We want a coloured accent on the front of the drive pod. It lies on a dark inset panel, and nothing loads it except a stray knock or a cleaning cloth.

Datum is the pod's centre, x across and z up. The panel is free over x ±45, from z −31 to 15, with corners rounded at 18 mm above and 27 mm below. Its face is slightly crowned: it falls back about 1 mm from the middle to x ±44 at z 0, 1.4 mm at z 10, and about 1 mm from z 0 to z 10. Two holes of 2.3 mm, 1.4 mm deep, wait at x ±26, z 6. It sees sun, rain and sweat. 2,000 a year.

Nothing but appearance sets the outline, so the work is in following the crowned panel and landing in the right place. I mould it in UV-stabilised polycarbonate, since the plain grade yellows in the sun, 1 mm thick, with its back offset 0.1 mm from the panel for the bond.

It is a bar from z 2 to 10 whose ends run down into two legs, tapering to 2 mm at z −9. At x ±42.5 it stays inside the panel's edge. A 38 × 3 mm slot runs along the bar and leaves 2.5 mm of material above and below.

Two 2 mm pegs, 1.4 mm long, drop into the panel's holes with 0.15 mm of play all round. They place the trim while the adhesive sets. Solid pegs would be twice as thick as the 1 mm face they stand behind, and would leave two sink marks on it. So each has a 1 mm hole down its middle, 1.4 mm deep, which leaves a 0.5 mm wall, half as thick as the face. The gate goes in the middle of the upper edge, so both legs fill evenly.

The part in build123d (millimetres):

```python
"""Trim."""

import math
from functools import cache
from build123d import *

POD_ROWS = [
    [(0, 8, -41), (0, -20, -39), (0, -27, -21), (0, -27, 0), (0, -25, 19), (0, -16, 37), (0, 6, 39)],
    [(24, 8, -41), (23, -20, -39), (24, -26, -21), (24, -27, 0), (23, -24, 19), (21, -15, 37), (21, 7, 39)],
    [(48, 8, -40), (44, -17, -37), (46, -24, -20), (47, -27, 0), (44, -23, 19), (40, -11, 38), (39, 9, 41)],
    [(66, 8, -31), (61, -14, -29), (62, -22, -17), (64, -25, 0), (59, -19, 19), (54, -6, 40), (53, 11, 43)],
    [(75, 10, -19), (73, -6, -18), (71, -16, -10), (72, -18, 2), (70, -14, 19), (65, -1, 41), (63, 14, 46)],
    [(77, 20, -9), (75, 10, -3), (75, 1, 4), (75, -8, 11), (75, -11, 22), (72, 2, 41), (70, 16, 48)],
    [(79, 27, -5), (77, 21, 7), (77, 10, 16), (79, -7, 20), (80, -5, 29), (77, 7, 43), (75, 19, 50)],
]
ARM_X, ARM_Z, ARM_RISE, ARM_END = 101, 32, 22, 20  # the pod runs out into an arm on each side: u runs along it, v across it
ARM_SECTION = [(-27, 27), (-21, 19), (-10, 10), (0, 0), (10, 9), (21, 17), (26, 25)]  # v, depth behind the ridge
ARM_ROWS = [(-8, -1, 1), (6, 7, 0.9), (20, 14, 0.8), (34, 21, 0.7)]  # u, y of the ridge, share of the depth
SKIN_REAR, SKIN_DRAFT = 54, 2
BOND = 0.1
FASCIA_T, INSET_T, TRIM_T = 1.4, 1.4, 1
TRIM_EDGE = [(-37, 10, 7), (-42.5, -9, 0.6), (-40.5, -9, 0.6), (-33, 2, 8), (33, 2, 8), (40.5, -9, 0.6), (42.5, -9, 0.6), (37, 10, 7)]
TRIM_SLOT = (38, 3, 1.4, 0, 6)
TRIM_PEG = (26, 6)
PEG_D, PEG_CORE = 2, 1  # cored, so that the pegs leave no sink marks on the face


def tan(angle):
    return math.tan(math.radians(angle))


def oblong(width, height, radius=0, x=0, y=0):
    return [(x + a * width / 2, y + b * height / 2, radius) for a, b in ((-1, -1), (1, -1), (1, 1), (-1, 1))]


def span(x0, x1, y0, y1, radius=0):
    return oblong(abs(x1 - x0), abs(y1 - y0), radius, (x0 + x1) / 2, (y0 + y1) / 2)


def legs(corners):
    """Each corner, its radius, and the directions to the corners before and after it."""
    points = [Vector(c[0], c[1]) for c in corners]
    return [(p, c[2] if len(c) > 2 else 0, (points[k - 1] - p).normalized(), (points[(k + 1) % len(points)] - p).normalized()) for k, (p, c) in enumerate(zip(points, corners))]


def outline(corners):
    """The face inside straight edges with rounded corners."""
    edges, ends = [], []
    for p, radius, back, on in legs(corners):
        half = math.radians(back.get_angle(on)) / 2
        ends.append([p + way * (radius / math.tan(half)) for way in (back, on)])
        if radius:
            edges.append(Edge.make_three_point_arc(ends[-1][0], p + (back + on).normalized() * (radius / math.sin(half) - radius), ends[-1][1]))
    edges += [Edge.make_line(a[1], b[0]) for a, b in zip(ends, ends[1:] + ends[:1]) if (a[1] - b[0]).length > 1e-6]
    face = Face(Wire(edges))
    return face if face.normal_at().Z > 0 else -face


def prism(corners, z0, z1, draft=0, plane=Plane.XY):
    """An outline at z0, drawn to z1 and narrowing by its draft."""
    face, way = Pos(0, 0, z0) * outline(corners), (0, 0, z1 - z0)
    return plane.location * (Solid.extrude_taper(face if z1 > z0 else -face, way, draft) if draft else Solid.extrude(face, way))


def along_y(corners, y0, y1, draft=0, plane=Plane.XZ):
    return prism(corners, -y0, -y1, draft, plane)


def rod(d, start, way, length, draft=0):
    plane = Plane(start, z_dir=way)
    return Solid.make_cone(d / 2, d / 2 - length * tan(draft), length, plane) if draft else Solid.make_cylinder(d / 2, length, plane)


def post(d, x, z, y0, y1, draft=0, plane=Plane.XZ):
    return plane.location * rod(d, (x, z, -y0), (0, 0, y0 - y1), abs(y1 - y0), draft)


def both_sides(*shapes):
    return [*shapes, *(s.mirror(Plane.YZ) for s in shapes)]


ARM = Plane((ARM_X, 0, ARM_Z), x_dir=(1, 0, tan(ARM_RISE)), z_dir=(0, -1, 0))


@cache
def pod_net():
    """The skin's control points from arm to arm. Each row runs on to the rear with the draft."""
    rows = [[Vector(p) for p in row] for row in POD_ROWS]
    rows += [[ARM.from_local_coords((u, v, -ridge - depth * share)) for v, depth in ARM_SECTION] for u, ridge, share in ARM_ROWS]
    rows = [[Vector(-p.X, p.Y, p.Z) for p in row] for row in rows[:0:-1]] + rows
    net = []
    for before, row, after in zip(rows[:1] + rows, rows, rows[1:] + rows[-1:]):
        rims = [row[i] + (Vector(0, 1, 0) + (after[i] - before[i]).cross(Vector(0, way, 0)).normalized() * tan(SKIN_DRAFT)) * (SKIN_REAR - row[i].Y) for i, way in ((0, -1), (-1, 1))]
        net.append([tuple(p) for p in (rims[0], *row, rims[1])])
    return net


def blend(t, count):
    """Weights of a cubic B-spline that ends on its first and last control point."""
    k = max(min(int(t), count - 2), 0)
    f, w = t - k, [0] * (count + 2)
    w[k:k + 4] = (1 - f) ** 3 / 6, (3 * f ** 3 - 6 * f * f + 4) / 6, (-3 * f ** 3 + 3 * f * f + 3 * f + 1) / 6, f ** 3 / 6
    w[1], w[2], w[-2], w[-3] = w[1] + 2 * w[0], w[2] - w[0], w[-2] + 2 * w[-1], w[-3] - w[-1]
    return [(i, share) for i, share in enumerate(w[1:-1]) if share]


@cache
def pod_sections():
    """Points of the skin with their outward normals, section by section."""
    net = pod_net()

    def point(s, t):
        terms = [(a * b, net[i][j]) for i, a in blend(s, len(net)) for j, b in blend(t, len(net[0]))]
        return Vector(*(sum(w * p[c] for w, p in terms) for c in range(3)))

    def normal(s, t):
        return (point(s + 0.01, t) - point(s - 0.01, t)).cross(point(s, t + 0.01) - point(s, t - 0.01)).normalized()

    return [[(point(s / 2, t / 2), normal(s / 2, t / 2)) for t in range(2 * len(net[0]) - 1)] for s in range(2 * len(net) - 1)]


@cache
def pod(depth):
    """The solid inside the pod's skin, less so much all round; it runs on to the rear."""
    rows = [[p - n * depth for p, n in row] for row in pod_sections()]
    for k, way in ((0, Vector(-ARM.x_dir.X, 0, ARM.x_dir.Z)), (-1, ARM.x_dir)):
        rows[k] = [p - way * (p - rows[k][0]).dot(way) for p in rows[k]]
    whole = Solid.make_loft([Wire([Edge.make_spline(row, parameters=list(range(len(row)))), Edge.make_line(row[-1], row[0])]) for row in rows])
    end = ARM.location * Pos(ARM_END - depth, 0, -45) * Rot(0, -1, 0) * prism(span(0, 40, -50, 50), -30, 60)
    return whole.cut(*both_sides(end)).solid()


def skin_y(depth, x, z):
    return min(p.Y for p, _ in pod(depth).find_intersection_points(Axis((x, 0, z), (0, 1, 0))))


FASCIA_OUT = -BOND - FASCIA_T
INSET_OUT = FASCIA_OUT - BOND - INSET_T
TRIM_IN, TRIM_OUT = INSET_OUT - BOND, INSET_OUT - BOND - TRIM_T


def pegs(place, depth, length):
    y = skin_y(depth, *place)
    return both_sides(post(PEG_D, *place, y - 0.7, y + length))


with BuildPart() as trim:
    add(pod(TRIM_OUT) & along_y(TRIM_EDGE, -16, -40))
    add([pod(TRIM_IN), along_y(oblong(*TRIM_SLOT), -24, -40)], mode=Mode.SUBTRACT)
    add(pegs(TRIM_PEG, TRIM_IN, INSET_T))
    back_y = skin_y(TRIM_IN, *TRIM_PEG)
    add(both_sides(post(PEG_CORE, *TRIM_PEG, back_y, back_y + INSET_T + 1)), mode=Mode.SUBTRACT)

result = trim.part
```
